Cables rise through the middle of a robot's base, straight through a room full of grease. A fixed tube must keep the two apart.

Heights in mm above the underside of the base's deck:

- Deck: 0 to 22, bore Ø62. At the underside it has a recess for an O-ring of 2 mm cord and four M5 threads on Ø78. The tube goes in from below.
- A hollow gear shaft, bore Ø64, turns round the tube from 68 to 140 at up to 1200 rpm.
- A lip seal for a Ø62 shaft sits at 141 to 148, its lip at 143. It turns round the tube at 34 rpm.
- A plastic sleeve, Ø53.4 outside, turns inside the tube; its collar starts at 148.
- No load but the seal's drag.

Make 300 a year.

Between the Ø64 shaft and the Ø53.4 sleeve there are 5.3 mm a side for one wall and two running gaps. The tube is Ø62 outside with a 54 mm bore: a 4 mm wall, 1 mm clear of the shaft and 0.3 mm clear of the sleeve.

It is turned in C45 from hollow bar. The lip slides at only π × 62 mm × 34 / 60 = 0.11 m/s, so the seal track needs a fine turned surface but no hardening.

- A flange, Ø92 and 5 mm thick, closes the O-ring's recess from below and takes the four screws. The tube can be drawn out downward without opening the joint.
- The tube rises 147 mm, 1 mm short of the sleeve's collar. The full diameter runs to 145 mm, past the lip.
- The top is tapered over 2 mm to spread the lip, and its edge is rounded to a radius of 1.6 mm. The tube enters against the lip, and the usual lead-in for a 62 mm shaft starts at Ø58. The taper alone would end in a sharp edge at Ø60, which is 2 mm too large and can catch and cut the lip. With the round, the lead-in starts at Ø58, and the full diameter still runs to 145 mm. The bore is chamfered at both ends for the sleeve.

CAD program (CadQuery, mm):

```python
"""Cable tube 1."""

import cadquery as cq

PLAY = 0.04  # a spigot is this much under its seat
CLEAR = {3: 3.4, 4: 4.5, 5: 5.5, 6: 6.6, 8: 9, 10: 11, 12: 13.5}

TUBE1 = (62, 54)  # cable tube: outside, bore
BASE_TUBE_SCREWS = (4, 78, 5)  # count, circle, size

TUBE1_FLANGE, TUBE1_LENGTH = 5, 147
CABLE_TUBE1 = [
    (46, -TUBE1_FLANGE),
    (46, 0),
    (TUBE1[0] / 2 - PLAY / 2, 0),
    (TUBE1[0] / 2 - PLAY / 2, TUBE1_LENGTH - 2),
    (TUBE1[0] / 2 - 1, TUBE1_LENGTH),
    (TUBE1[1] / 2 + 1.5, TUBE1_LENGTH),
    (TUBE1[1] / 2, TUBE1_LENGTH - 1.5),
    (TUBE1[1] / 2, 2 - TUBE1_FLANGE),
    (TUBE1[1] / 2 + 2, -TUBE1_FLANGE),
]

tube = cq.Workplane("XZ").polyline(CABLE_TUBE1).close().revolve(360, (0, 0), (0, 1))

# The top's edge is rounded, so that the lead-in for the seal's lip starts at a diameter of 58
tube = tube.faces(">Z").edges(cq.selectors.RadiusNthSelector(-1)).fillet(1.6)

# Clearance holes for the screws
count, circle, size = BASE_TUBE_SCREWS
result = (
    tube.faces("<Z")
    .workplane(origin=(0, 0, 0))
    .polarArray(circle / 2, 45, 360, count)
    .hole(CLEAR[size])
)
```
